Two plates carry the pivots of a breaker's toggle; this is the left one. 40,000 a year. X from the pole's middle, Y from mid-height, Z from the case's back, in mm.

- Pin shoulders bear on its inner face at X -9.7. The case wall is at X -11.
- Pin ends, as (Y, Z): 2.8 across at (2, 32) and (14, 44.7); 2.2 across at (-22.5, 47), (14, 38.2), (-19, 34.5), (-30.5, 46) and (-31.5, 52).
- Case floor at Z 3, with M3 screws from behind at X -5, Y -16.9 and 0.9.
- A crossbar, 10 across, passes at (-8, 19). It has arms on both sides, so the plate must go on from the front.
- A trip bar, 6 across, turns at (-33, 32).
- Room: Y -35.1 to 18.6, Z up to 62.
- With a welded contact and a forced handle, the pin end at (14, 38.2) takes an estimated 850 N.

Between the pins' shoulders and the case wall there is 1.3 mm, so the plate is 1.2 mm thick. For the same reason the pins are riveted flush, into countersinks 0.4 mm deep: a rivet head wouldn't fit.

The thin sheet makes strength the issue. A forced handle gives 850 / (2.2 x 1.2) = 320 MPa of bearing pressure at the pin at (14, 38.2). That is close to the yield of S355 strip and has to be tested; soft deep-drawing steel would let the hole stretch.

The crossbar can't be threaded through a closed hole, so a fork 10.8 mm wide opens down to the floor. It leaves two feet, each 7 mm wide, bent inward because there is no room outside. Collars drawn up 1 mm give their M3 screws 2.2 mm of thread. The rear edge slopes and passes the trip bar at 2 mm.

A progressive die pierces, taps and bends the plate, which is then zinc plated.

The model, in CadQuery:

```python
"""Left side plate."""

import math
import cadquery as cq


def turned(point, angle, about=(0, 0)):
    """A point of a lever, given from its pivot, once the lever has turned by angle and its pivot lies at about."""
    c, s = math.cos(math.radians(angle)), math.sin(math.radians(angle))
    return (about[0] + c * point[0] - s * point[1], about[1] + s * point[0] + c * point[1])


FLOOR = 3
BAY_W = 22.8
CROSSBAR_AT = (-8, 19)
JOURNAL_D = 10
SIDE_T = 1.2
PIN_D = 3
SIDE_X = 9.7
STUD_TENON = 2.8
PIN_TENON = 2.2
RIVET_SINK = 0.4
CRADLE_AT = (14, 38.2)
YOKE_AT = (2, 32)
SIDE_Y, SIDE_TOP, FORK_W, FOOT_W, FOOT_TOE, FOOT_SCREW_X, FOOT_COLLAR = (-35, 18.5), 61.5, JOURNAL_D + 0.8, 7, 2, 5, 1
FOOT_Y = [CROSSBAR_AT[0] + side * (FORK_W + FOOT_W) / 2 for side in (-1, 1)]
KICKER_AT = (14, 44.7)
LATCH_AT = (-22.5, 47)
LATCH_T = 1.2
LATCH_FACE = -2.9
LATCH_TONGUE = -13.9
TOE_L, TOE_BEND = 3.6, 10  # length and angle of the bent end of the latch's tongue; the latch turns at LATCH_AT, and this end rests against the pin at STOP_PIN_AT
TOE_AT = (LATCH_FACE - LATCH_T / 2, LATCH_TONGUE + TOE_L)
LATCH_REST = 23.5
STOP_PIN_AT = turned(turned(((LATCH_T + PIN_D) / 2, 1.4 - TOE_L), -TOE_BEND, TOE_AT), LATCH_REST, LATCH_AT)
COIL_PIN_AT, TIE_PIN_AT = (-30.5, 46), (-31.5, 52)
FRAME_PINS = [CRADLE_AT, STOP_PIN_AT, COIL_PIN_AT, TIE_PIN_AT]
SIDE_HOLES = [(YOKE_AT, STUD_TENON), (KICKER_AT, STUD_TENON), *[(at, PIN_TENON) for at in (LATCH_AT, *FRAME_PINS)]]


def folded_sheet():
    """The sheet, bent to an L with inside radius SIDE_T."""
    (y0, y1), outside, top = SIDE_Y, SIDE_X + SIDE_T, FLOOR + SIDE_T
    return (
        cq.Workplane("XZ", origin=(0, y1, 0))
        .moveTo(FOOT_TOE, FLOOR)
        .lineTo(outside - 2 * SIDE_T, FLOOR)
        .tangentArcPoint((outside, FLOOR + 2 * SIDE_T), relative=False)
        .lineTo(outside, SIDE_TOP)
        .lineTo(SIDE_X, SIDE_TOP)
        .lineTo(SIDE_X, top + SIDE_T)
        .tangentArcPoint((SIDE_X - SIDE_T, top), relative=False)
        .lineTo(FOOT_TOE, top)
        .close()
        .extrude(y1 - y0)
    )


def side_view():
    """The plate's outline seen from the side, with the fork for the crossbar, as a block."""
    y0, y1 = SIDE_Y
    rear, front = FOOT_Y[0] - FOOT_W / 2, FOOT_Y[1] + FOOT_W / 2
    y, z = CROSSBAR_AT
    r = FORK_W / 2
    return (
        cq.Workplane("YZ")
        .polyline([
            (front, 0), (front, 22), (y1, 35), (y1, SIDE_TOP), (y0, SIDE_TOP), (y0, 43), (rear, 24), (rear, 0),
            (y - r, 0), (y - r, z),
        ])
        .threePointArc((y, z + r), (y + r, z))
        .lineTo(y + r, 0)
        .close()
        .extrude(BAY_W / 2)
        .edges("|X").filter(lambda e: e.Center().z > 30).fillet(1)
        .edges("|X").filter(lambda e: 20 < e.Center().z < 30).fillet(4)
    )


def make_side_plate():
    """The right one. It stands astride the crossbar on two feet, which are screwed to the base from behind."""
    plate = folded_sheet().intersect(side_view()).edges("|Z and <X").fillet(1)

    # countersunk rivet seats
    outer_face = cq.Workplane("YZ", origin=(SIDE_X + SIDE_T, 0, 0))
    for at, d in SIDE_HOLES:
        plate = plate.copyWorkplane(outer_face).pushPoints([at]).cskHole(d, d + 2 * RIVET_SINK, 90)

    # collars drawn up from the feet, and tapped through
    screws = [(FOOT_SCREW_X, y) for y in FOOT_Y]
    collars = (
        cq.Workplane("XY", origin=(0, 0, FLOOR + SIDE_T))
        .pushPoints(screws)
        .circle((3 + SIDE_T) / 2)
        .extrude(FOOT_COLLAR)
    )
    bores = (
        cq.Workplane("XY", origin=(0, 0, FLOOR))
        .pushPoints(screws)
        .circle(3 / 2)
        .extrude(SIDE_T + FOOT_COLLAR)
    )
    return plate.union(collars).cut(bores)


result = make_side_plate().mirror("YZ")
```
